Customers often add a sensor of their own to our can palletizer, and they shouldn't have to drill the machine for it. Provide a fixing point on the outer flank of a painted steel tube, 60 mm high with a 3 mm wall, for a light bracket held by two M6 screws 40 mm apart on a level line. One per machine, 200 a year, used indoors.

The tube's 3 mm wall holds too few turns of an M6 thread, and its inside can't be reached for a nut. A small block welded to the flank provides the threads instead.

It is laser-cut from 12 mm S235 plate, 64 × 24 mm, with two M6 threads 40 mm apart. The thickness takes a 10 mm screw without its tip reaching the tube. Each hole has 9 mm of metal to the nearest edge, and the 24 mm height leaves room on the 60 mm flank for a weld above and below.

The block is welded on before painting. Two short screws then close the threads until the customer needs them, which keeps out dirt.

CAD program (build123d, mm):

```python
"""Spare mount."""

from build123d import *

Z = Vector(0, 0, 1)
PLATE = 12
SPARE_SCREWS = (-20, 20)


def along(at, way, x=None):
    """A place whose z points that way."""
    return Plane(origin=at, x_dir=x, z_dir=way).location


def boss(d, points, way, length, mode=Mode.ADD):
    with Locations(*[along(p, way) for p in points]):
        Cylinder(d / 2, length, align=(Align.CENTER, Align.CENTER, Align.MIN), mode=mode)


def drill(d, points, way, depth):
    boss(d, points, way, depth, Mode.SUBTRACT)


def rounded(w, h, r, plane=Plane.XY):
    with BuildSketch(plane) as s:
        RectangleRounded(w, h, r)
    return s.sketch


# For a sensor of the site's own
with BuildPart() as p:
    extrude(rounded(64, 24, 3), PLATE)
    drill(6, [(k, 0) for k in SPARE_SCREWS], Z, PLATE)

result = p.part
```
